A thruster's 5 mm cable runs along the top of an ROV's flat outrigger, close to a propeller's intake, and must not be drawn in. Design what holds it there. The cable's centre should lie 3.8 mm above the outrigger and 21.5 mm sideways from a 2.9 mm tapping screw, which comes up through the outrigger and stands 7.2 mm out of its top. The place to stand on is a bridge 20 mm wide, measured along the cable. Someone changing a thruster should be able to free the cable without tools. It lives in sea water, and 800 are needed each year.

The cable has to snap in and out by hand, so the clip needs a springy open ring. PA12 is tough enough for that, and powder printing makes 800 small pieces a year without a mould.

The ring has a 5.2 mm bore for the 5 mm cable and a wall of 1.2 mm. Its opening faces up and is 4.4 mm wide, so the cable's soft jacket squeezes through and is then held. With the ring's outside resting on the outrigger, its centre comes at 3.8 mm.

A strip 6 mm wide and 2.5 mm thick joins the ring to a boss 21.5 mm away. The boss is 8 mm across and 8.5 mm high, which takes the screw's 7.2 mm of thread in a 2.3 mm pilot hole. Ring, strip and boss all fit on the 20 mm bridge.

CAD program (CadQuery, mm):

```python
"""Cable clip. Keeps a thruster's cable out of the intake; the cable snaps in from above. X runs across the arm from its screw"""

import cadquery as cq

ARM_CABLE = (-11, 3.8)  # a thruster's cable: across the arm, and above it
CLIP_AT = (-79, 10.5)  # screw of its clip, along and across the arm
CLIP = (6, 2.5, 8.5)  # width, and height of its foot and boss
CLIP_PILOT = 2.3

width, foot, boss = CLIP
reach, level = ARM_CABLE[0] - CLIP_AT[1], ARM_CABLE[1]

across = cq.Workplane("XZ", origin=(reach, 0, level))
ring = across.circle(level).extrude(width / 2, both=True)
bore = across.circle(2.6).extrude(width / 2, both=True)
mouth = cq.Workplane("XY", origin=(reach, 0, level)).box(
    2 * 2.2, 2 * width, level, centered=(True, True, False)
)

clip = (
    cq.Workplane("XY", origin=(reach, 0, 0))
    .box(-reach, width, foot, centered=(False, True, False))
    .union(cq.Workplane("XY").circle(4).extrude(boss))
    .union(ring)
    .cut(bore)
    .cut(mouth)
)
clip = clip.faces(">Z").workplane(origin=(0, 0, 0)).hole(CLIP_PILOT)

result = clip
```
